The roll joints of a robot wrist each need an adapter between the drive's output and the sleeve of the next link, 4,000 a year in all.

The output is a 36 mm disc that stands 1 mm proud of a fixed ring. On a 13.5 mm radius it has six M3 threads, at 30° and every 60°, and a 4 mm dowel at 0°. The sleeve has a 45 mm bore, slides on along the axis, and is held by M3 screws from outside, 3.6 mm in front of the output's face. It must fit in one position only. The next piece lies 7 mm in front of that face.

The adapter must also end the joint's travel at ±109°, so that a cable loop is never pulled taut. For this a 3 mm pin stands 2 mm out of the fixed ring, on a 20.8 mm radius, at -30° in mid-travel. The drive can push against it with 7.3 N m.

A 6061-T6 disc turned from bar fills the space: 44.96 mm across and 7 mm thick. A lip reaches 0.6 mm down round the output disc and centres the hub on it. Six M3 screws are countersunk, so the front stays flat for the next piece, and one reamed hole slips over the dowel.

Four radial M3 threads take the sleeve's screws. Three stand at right angles and the fourth is 15° off, which allows one position only.

The travel stop is a track milled into the underside, open to the rim. It spans ±113°. The pin's own half width takes up 4°, which leaves ±109°. The track's floor lies 1.3 mm in front of the output's face, 0.3 mm clear of the pin's tip.

At the stop the pin sees 7.3 / 0.0208 = 351 N. Less the pin's chamfer, it bears on 1.3 mm of the hub's height. The track's end is flat there, so the round pin touches it along a line, where an elastic contact would reach about 1,800 MPa. 6061-T6 gives way at about three times its yield strength, 3 × 275 = 825 MPa, so the pin beds in until its dent is 351 / (1.3 × 825) = 0.33 mm wide. That is 0.33² / (8 × 1.5) = 0.01 mm deep and shifts the stop by 0.03°, which does no harm. All this is before any impact.

The part in OpenSCAD (millimetres):

```openscad
// Hub.

$fn = 192;

J4_LIMIT = 106;
SLIP = 0.02;  // off a spigot's radius
EDGE = 0.3;
SCREW = 3;
PITCH = 0.5;  // ISO metric
CLEAR = 3.4;
SUNK_HEAD = 2.24;  // ISO 10642, times the thread's diameter
DOWEL = 4;
DOWEL_PLAY = 0.05;
DOWEL_SEAT = DOWEL + DOWEL_PLAY;
MODULE_R = 28;
FLANGE_R = 18;
FLANGE_PROUD = 1;
FLANGE_HOLE_R = 13.5;
STOP_OVERRUN = 3;
HUB_R = 22.5;
HUB_THICK = 7;
HUB_SCREW_Z = 3.6;
REGISTER = 0.6;
HUB_SCREWS = [0, 90, 180, 285];  // one stands off its quarter, so that the sleeve fits one way only
// a dowel in the fixed ring stops the hub before the cable's loop is taut: its size, its circle, its length in the hole
STOP_PIN = [3, 6];
STOP_PIN_R = 20.8;
STOP_PIN_IN = 4;
// the dowel runs in a track under the hub: its middle, and the air round the dowel
TRACK_ANGLE = -30;
TRACK_PLAY = 0.3;
BORE_R = 8;
REGISTER_EDGE = 0.2;
HUB_THREAD = 5.3;
eps = 0.01;

function polar(r, a) = [r * cos(a), r * sin(a)];

// The holes start at z = 0 and run down.
module countersunk(size, depth) {
    r = CLEAR / 2;
    sink = SUNK_HEAD * size / 2;
    rotate_extrude()
        polygon([[0, eps], [sink, eps], [sink, 0], [r, r - sink], [r, -depth - eps], [0, -depth - eps]]);
}

// Spare: the pitches that are drilled beyond a blind thread.
module tapped(size, thread, spare = 4) {
    r = (size - PITCH) / 2;
    depth = thread + spare * PITCH;
    rotate_extrude()
        polygon([[0, eps], [size / 2, eps], [size / 2, -thread], [r, -thread], [r, -depth], [0, -depth - r * tan(31)]]);
}

HUB_PROFILE = [
    [FLANGE_R, -REGISTER + REGISTER_EDGE],
    [FLANGE_R + REGISTER_EDGE, -REGISTER],
    [HUB_R - SLIP - EDGE, -REGISTER],
    [HUB_R - SLIP, -REGISTER + EDGE],
    [HUB_R - SLIP, HUB_THICK - EDGE],
    [HUB_R - SLIP - EDGE, HUB_THICK],
    [BORE_R + EDGE, HUB_THICK],
    [BORE_R, HUB_THICK - EDGE],
    [BORE_R, 0],
    [FLANGE_R, 0]
];
HUB_CLOCK = 15;
TRACK_FLOOR = STOP_PIN[1] - STOP_PIN_IN - FLANGE_PROUD + TRACK_PLAY;

module hub_holes() {
    for (k = [0:5])
        rotate([0, 0, 30 + k * 60])
            translate([FLANGE_HOLE_R, 0, HUB_THICK])
                countersunk(SCREW, HUB_THICK);
    translate([FLANGE_HOLE_R, 0, -eps])
        cylinder(d = DOWEL_SEAT, h = HUB_THICK + 2 * eps);
    for (a = HUB_SCREWS)
        rotate([0, 0, a + HUB_CLOCK])
            translate([HUB_R - SLIP, 0, HUB_SCREW_Z])
                rotate([0, 90, 0])
                    tapped(SCREW, HUB_THREAD);
}

// Open to the hub's rim. Its ends meet the dowel just beyond J4's range; J6, the other roll joint, turns less.
module stop_track() {
    r = STOP_PIN[0] / 2;
    half = J4_LIMIT + STOP_OVERRUN + asin(r / STOP_PIN_R);
    offset(r = r + TRACK_PLAY)
        offset(delta = -r - TRACK_PLAY)
            difference() {
                circle(MODULE_R);
                circle(STOP_PIN_R - r - TRACK_PLAY);
                polygon(concat([[0, 0]], [for (a = [half, 180, -half]) polar(2 * MODULE_R, TRACK_ANGLE + a)]));
            }
}

difference() {
    rotate_extrude()
        polygon(HUB_PROFILE);
    translate([0, 0, -REGISTER - eps])
        linear_extrude(TRACK_FLOOR + REGISTER + eps)
            stop_track();
    hub_holes();
}
```
